- Job: one of the floor-and-back ribs of a grapple rake for a small loader. It slides under the load and holds it up.
- Datum: the tip, at floor level. Sizes run rearward / upward in mm.
- Lower cross tube: 60 mm square, corner radius 8, axis at 630 / 52, leaning 10° forward. It is laid in from behind.
- Upper cross tube: same section and lean, axis at 579 / 343. The tine ends under it.
- A flat plate lies 30 mm behind the line through the two axes.
- A 22 mm round bar passes through the tine at 140 / 20.
- On the middle tine a jaw's tooth lands 2 to 18 mm from the tip, at heights of 15 to 19 mm, pressing down with 5.3 kN.
- Payload: 1.7 kN, 300 mm from the tip.
- It drags through soil and stones.
- 6,000 a year.

The tooth near the tip governs, since it has the longest lever. I cut the tine from 10 mm S355 plate by laser, in one L-shaped piece, so no weld sits in the throat.

The floor part deepens from 14 mm at the tip to 72 mm where the throat's 100 mm radius begins. There 5.3 kN acts 482 mm away and gives about 290 MPa, below the 355 MPa yield even if the bar shares nothing. 8 mm plate would pass yield.

The lower tube sits in a notch open to the rear, with 0.5 mm of play above and below. Metal about 20 mm deep stays beneath it as a runner. The upright is 52 mm wide; its rear edge lies on the plate's plane, and its front edge meets the flat of the upper tube, clear of the corner radius.

The bar's hole is 23 mm and set 0.5 mm high, so the bar rests on its bottom. The finish is powder coat, after welding.

The model, in FreeCAD:

```python
"""Inner tine."""

import FreeCAD as App
import Part
from FreeCAD import Vector
from math import cos, radians, sin

PLATE = 10  # the tine's thickness
PLAY = 0.5  # a side, where a stock tube or bar lies in a cut plate
LEAN = 10
BACK_Y, BACK_Z = 630, 52
TUBE = 60
TUBE_R = 8
TOP_V = 295  # axis of the top tube
TIP_H = 14
KNEE = (130, 48)
THROAT_Z = 80
THROAT_R = 100
BAR, BAR_Y, BAR_Z = 22, 140, 20


def back(u, v):
    """A place in the leaning back, as (y, z)."""
    return BACK_Y + u * cos(radians(LEAN)) - v * sin(radians(LEAN)), BACK_Z + u * sin(radians(LEAN)) + v * cos(radians(LEAN))


def back_at(u, z):
    """The place in the leaning back that lies at this height."""
    return back(u, (z - back(u, 0)[1]) / cos(radians(LEAN)))


def outline(*corners):
    """A plate with this outline; a corner's third number is its radius."""
    points = [Vector(-PLATE / 2, c[0], c[1]) for c in corners]
    plate = Part.Face(Part.makePolygon(points + points[:1])).extrude(Vector(PLATE, 0, 0))
    for y, z, radius in [c for c in corners if len(c) == 3]:
        corner = Vector(0, y, z)
        edge = min(plate.Edges, key=lambda e: e.CenterOfMass.distanceToPoint(corner))
        plate = plate.makeFillet(radius, [edge])
    return plate


def tube_seat(side, radius):
    """The notch, open toward the rear, in whose end a square tube seats."""
    seat = Part.makeBox(PLATE, 2 * side, side + 2 * PLAY, Vector(-PLATE / 2, -side / 2, -side / 2 - PLAY))
    seat = seat.makeFillet(radius - 2, [e for e in seat.Edges if abs(e.CenterOfMass.x) < 1e-6])
    return seat.rotated(Vector(0, 0, 0), Vector(1, 0, 0), LEAN).translated(Vector(0, *back(0, 0)))


def tine_edge(front, throat, knee):
    """From the upright's front edge round the throat and out to the tip."""
    return (*back_at(front, throat), THROAT_R), (*knee, 300), (0, TIP_H), (0, 0)


front, rear, top = TUBE_R - TUBE / 2, TUBE / 2, TOP_V - TUBE / 2

# the bar lies on the bottom of its hole
bar_hole = Part.makeCylinder(BAR / 2 + PLAY, PLATE, Vector(-PLATE / 2, BAR_Y, BAR_Z + PLAY), Vector(1, 0, 0))

tine = (
    outline(*tine_edge(front, THROAT_Z, KNEE), (*back_at(rear, 0), 15), back(rear, top), back(front, top))
    .cut(tube_seat(TUBE, TUBE_R))
    .cut(bar_hole)
)

result = tine
Part.show(result)
```
